A model builder pushes this two-sided lever onto a tiny servo's output and hooks 0.7 mm pushrod wire into it, with a choice of three throws per side between 7 and 12 mm. The output is a serrated stub of 24 teeth, 3.7 mm over 3.4 mm and 2 mm long, with a pilot for a 1.5 x 3.8 mm screw whose head is 2.7 mm across; a fixed boss 1.9 mm across stands 4.2 mm from the axis and ends 0.1 mm below the stub's foot. The lever swings 95 degrees each way with up to 59 mN m, outdoors, and 500,000 are needed each year.

At the outermost hole, 11.6 mm out, the wire pulls 59/11.6 = 5.1 N. That bends the arm most at the edge of the hub, so the arms taper: about 4.6 mm wide there and 2.7 mm at the tip. With a thickness of 0.9 mm the stress is 46 N mm over 3.2 mm3, about 14 MPa, easy for PA6 even when damp. Holes of 0.8 mm at 7.6, 9.6 and 11.6 mm suit the wire.

The 5.3 mm hub leaves 0.8 mm round the serrations. Its height of 3 mm is a 1.8 mm socket, a 0.6 mm floor for the screw to clamp, and a 0.6 mm recess that takes half of the head. The socket is shallower than the stub, so the floor seats on the stub's end, and it is 0.03 mm tight. The arms lie at the hub's outer face and pass well above the boss. It is injection moulded, gated at the hub's side.

The model, in FreeCAD:

```python
"""Long horn."""

import FreeCAD as App
import Part
from FreeCAD import Vector
from math import acos, cos, pi, radians, sin, tan

DRAFT = 0.6  # degrees
EDGE_R = 0.3
SPLINE_D = 3.7
SPLINE_ROOT_D = 3.4
SPLINE_TEETH = 24
SPLINE_PRESS = 0.03  # the horns push on snugly
HORN_SOCKET_DEPTH = 1.8
HORN_FLOOR = 0.6  # under the screw's head
HORN_RECESS_D = 3
HORN_SCREW_CLEAR_D = 1.6
HORN_EDGE_R = 0.15
LINK_HOLE_D = 0.8
EJECTOR_R, EJECTOR_D, EJECTOR_MARK = 4.4, 1.8, 0.05  # round marks on two opposite arms
LONG_HORN, LONG_TIP_R, LONG_HOLES = (5.3, 3, 0.9), 1.35, [7.6, 9.6, 11.6]


def polar(r, angle, z=0):
    return Vector(r * cos(angle), r * sin(angle), z)


def spline(z, press=0):
    """The serration of the output, shared with the horns' sockets."""
    step = 2 * pi / SPLINE_TEETH
    tooth = [(SPLINE_ROOT_D, -0.4), (SPLINE_D, -0.12), (SPLINE_D, 0.12), (SPLINE_ROOT_D, 0.4)]
    points = [polar((d - press) / 2, (k + part) * step, z) for k in range(SPLINE_TEETH) for d, part in tooth]
    return Part.Face(Part.makePolygon(points + points[:1]))


def horn(arms, sizes, holes, count):
    """Arms on z = 0, the splined socket facing up."""
    hub_d, height, thick = sizes
    hub = Part.makeCone(hub_d / 2, hub_d / 2 - height * tan(radians(DRAFT)), height)
    hub = hub.makeFillet(HORN_EDGE_R, [e for e in hub.Edges if e.CenterOfMass.z > height - 0.01])
    part = arms.extrude(Vector(0, 0, thick)).fuse(hub).removeSplitter()
    # Socket with its lead-in, recess and hole for the horn screw, link holes
    part = part.cut(spline(height, SPLINE_PRESS).extrude(Vector(0, 0, -HORN_SOCKET_DEPTH)))
    part = part.cut(Part.makeCone(SPLINE_ROOT_D / 2 - 0.1, SPLINE_D / 2 + 0.05, EDGE_R, Vector(0, 0, height - EDGE_R)))
    part = part.cut(Part.makeCylinder(HORN_RECESS_D / 2, height - HORN_SOCKET_DEPTH - HORN_FLOOR))
    part = part.cut(Part.makeCylinder(HORN_SCREW_CLEAR_D / 2, height + 2, Vector(0, 0, -1)))
    for r in holes:
        for k in range(count):
            part = part.cut(Part.makeCylinder(LINK_HOLE_D / 2, height + 2, polar(r, 2 * pi * k / count, -1)))
    if count > 1:
        for angle in (0, pi):
            mark = Part.makeCylinder(EJECTOR_D / 2, EJECTOR_MARK + 1, polar(EJECTOR_R, angle, thick - EJECTOR_MARK))
            part = part.cut(mark)
    return part


root_r, reach = LONG_HORN[0] / 2 - 0.05, LONG_HOLES[-1]
tip = polar(LONG_TIP_R, acos((root_r - LONG_TIP_R) / reach))
tip_x, tip_y = reach + tip.x, tip.y
top, bottom = Vector(0, root_r, 0), Vector(0, -root_r, 0)
arms = Part.Face(Part.Wire([
    Part.LineSegment(top, Vector(tip_x, tip_y, 0)).toShape(),
    Part.Arc(Vector(tip_x, tip_y, 0), Vector(reach + LONG_TIP_R, 0, 0), Vector(tip_x, -tip_y, 0)).toShape(),
    Part.LineSegment(Vector(tip_x, -tip_y, 0), bottom).toShape(),
    Part.LineSegment(bottom, Vector(-tip_x, -tip_y, 0)).toShape(),
    Part.Arc(Vector(-tip_x, -tip_y, 0), Vector(-reach - LONG_TIP_R, 0, 0), Vector(-tip_x, tip_y, 0)).toShape(),
    Part.LineSegment(Vector(-tip_x, tip_y, 0), top).toShape(),
]))

result = horn(arms, LONG_HORN, LONG_HOLES, 2)
Part.show(result)
```
